On a wheel actuator's output hub, a nut clamps a stack with about 5 kN. I need the spacer between the torsion spring and the output bearing; 100 a year.

Datum: the spring's front face, distances forwards. The hub is 24 mm across. The spring may be pressed only inside 28 mm diameter, as its arms move outside that. The bearing's inner ring begins at 11 mm; it has a 40 mm bore and may be touched up to 45 mm. A fixed ring of 47 mm bore surrounds it.

On the way the spacer passes a code ring with a 29 mm bore, which twists against it by 5 degrees, and a circuit board with a 29.6 mm hole, from 4 to 5.6 mm. It also carries a second code ring, 44 x 29 x 1.5 mm, glued on, whose rear face must lie at 6.9 mm and run true.

The clamping force enters at 28 mm diameter and leaves at 40 mm or more, so this is a sleeve with a flange. The sleeve, 28 x 24 mm, carries 5,000 / 163 = 31 MPa and passes the first code ring with 0.5 mm to spare all round.

The flange is the hard part. The code ring's position leaves it only 2.6 mm of thickness, and the force steps outwards by about 6.5 mm. Counted as a plain strip, it bends at roughly 320 MPa. Mild steel would yield, so the collar is turned from quenched and tempered 42CrMo4 and needs no hardening afterwards.

The flange is 44 mm across: it bears on the inner ring from 40 mm outwards and stays 1.5 mm inside the fixed ring. In front of the sleeve, a 28.94 mm seat centres the code ring with 0.06 mm for glue, and the flange's rear face sets it at 6.9 mm. A short cone leads the ring on.

The model, in CadQuery:

```python
"""Bearing collar. The spring's front face, the datum, lies at z = 28; forwards is +z."""

import cadquery as cq

PCB_T = 1.6
LEAD_IN = 0.3
GEAR_Z = ((6, 9), (9.5, 12.5), (13, 17), (18, 23))
ROLLER_Z = 39
HUB_FLANGE = 44
HUB_SHAFT = 24
SPRING_Z = GEAR_Z[3][1]
SPRING_T = 5
BOARD_Z = 32
CODE_RING = (44, 29, 1.5)
READER_H = 0.9
READER_GAP = 0.4
HUB_CODE_Z = BOARD_Z + PCB_T + READER_H + READER_GAP
COLLAR_OD = 28
GLUE_PLAY = 0.06


def collar_profile():
    bore, sleeve, seat = HUB_SHAFT / 2, COLLAR_OD / 2, (CODE_RING[1] - GLUE_PLAY) / 2
    back, flange = SPRING_Z + SPRING_T, HUB_CODE_Z + CODE_RING[2]
    return [
        (bore, back),
        (sleeve - LEAD_IN, back),
        (sleeve, back + LEAD_IN),
        (sleeve, HUB_CODE_Z),
        (seat, HUB_CODE_Z + seat - sleeve),
        (seat, flange),
        (HUB_FLANGE / 2, flange),
        (HUB_FLANGE / 2, ROLLER_Z),
        (bore + 0.5, ROLLER_Z),
        (bore, ROLLER_Z - 0.5),
    ]


profile = collar_profile()

result = cq.Workplane("XZ").polyline(profile).close().revolve(360, (0, 0, 0), (0, 1, 0))
```
